A folding carrying handle needs a pivot at each end, on the deck of a small boat. You're designing that pivot's fixed part; both ends use the same one, so 12,000 a year.

Take the deck's surface at the bracket's centre as datum, with y along the pivot axis. The deck is 3 mm plastic, flat here, with two 3.4 mm holes at y = ±9.5 and a 30 x 28 mm steel plate below. The pivot pin is 4 mm in diameter, 21 mm above the deck. The handle's end is 20 mm thick, centred on the pin, and straddles your part with a slot 5.6 mm wide. At mid-thickness the slot ends 7.8 mm from the pin's axis; from there its end slopes away from the pin by 7.8° toward both faces. The handle lies down to either side, 6° below level, and should come to rest against your part.

A snatch on the handle pulls up with 225 N here. It's wet, in plain sight and often knocked.

The handle's slot allows a tongue about 5 mm thick, standing on a foot that spreads the pull. A bent sheet would need two parts or a weld for that shape. At 12,000 a year I die cast it in zinc in one piece and plate it against the wet.

The foot is 18 x 28 x 4 mm, with two 3.4 mm holes over the deck's. The tongue tapers with its draft and is 4.7 mm thick at the pin, so the slot has about 0.9 mm of play in all. Its top is rounded at 7.5 mm, which clears the slot's end as the handle swings. Its sides widen by 3° toward the foot and stop the handle when it is down.

The pin's hole lies across the pull, so it is drilled in a jig, 4.1 mm. The load is light for zinc: 225 N / (4 x 4.7) is 12 MPa under the pin.

The part in OpenSCAD (millimetres):

```openscad
// Handle bracket.

$fn = 96;

SIDES = [-1, 1];  // the two screw holes, along y
DRAFT = 1;
DECK_Z = 213;
PIVOT_Z = 234;
BRACKET_PITCH = 19;
TONGUE_R = 7.5;
TONGUE_T = 5;
PIVOT_D = 4;
BRACKET_W = 18;
BRACKET_L = 28;
BRACKET_T = 4;
BRACKET_R = 2;
BRACKET_DRAFT = 2;
BRACKET_CHAMFER = 0.4;
SCREW_R = 1.7;
eps = 0.01;

// One corner of the base: a drafted cone with a chamfered top.
module base_corner() {
    edge_z = BRACKET_T - BRACKET_CHAMFER * cos(BRACKET_DRAFT);
    edge_r = BRACKET_R - edge_z * tan(BRACKET_DRAFT);
    top_r = BRACKET_R - BRACKET_T * tan(BRACKET_DRAFT) - BRACKET_CHAMFER;
    cylinder(h = edge_z, r1 = BRACKET_R, r2 = edge_r);
    translate([0, 0, edge_z])
        cylinder(h = BRACKET_T - edge_z, r1 = edge_r, r2 = top_r);
}

module base() {
    hull()
        for (x = [-1, 1], y = [-1, 1])
            translate([x * (BRACKET_W / 2 - BRACKET_R), y * (BRACKET_L / 2 - BRACKET_R), 0])
                base_corner();
}

// A round head on legs that lean from the centre down to the foot.
module arch(r, centre, foot, lean = 0) {
    low = r - (centre - foot) * tan(lean);
    translate([0, centre]) circle(r);
    polygon([[-r, centre], [-low, foot], [low, foot], [r, centre]]);
}

module tongue() {
    height = 40;
    foot_y = TONGUE_T / 2 + 0.2;
    top_y = foot_y - height * tan(DRAFT);
    intersection() {
        rotate([90, 0, 0])
            linear_extrude(2 * TONGUE_T, center = true)
                arch(TONGUE_R, PIVOT_Z - DECK_Z, 1, -3);
        // narrows toward the top
        rotate([90, 0, 90])
            linear_extrude(40, center = true)
                polygon([[-foot_y, 0], [foot_y, 0], [top_y, height], [-top_y, height]]);
    }
}

module bracket_moulding() {
    difference() {
        union() {
            base();
            tongue();
        }
        for (s = SIDES)
            translate([0, s * BRACKET_PITCH / 2, -eps])
                cylinder(h = BRACKET_T + 2 * eps, r = SCREW_R);
    }
}

module bracket_drilling() {
    translate([0, 0, PIVOT_Z - DECK_Z])
        rotate([90, 0, 0])
            cylinder(h = TONGUE_T + 2, d = PIVOT_D + 0.1, center = true);
}

difference() {
    bracket_moulding();
    bracket_drilling();
}
```
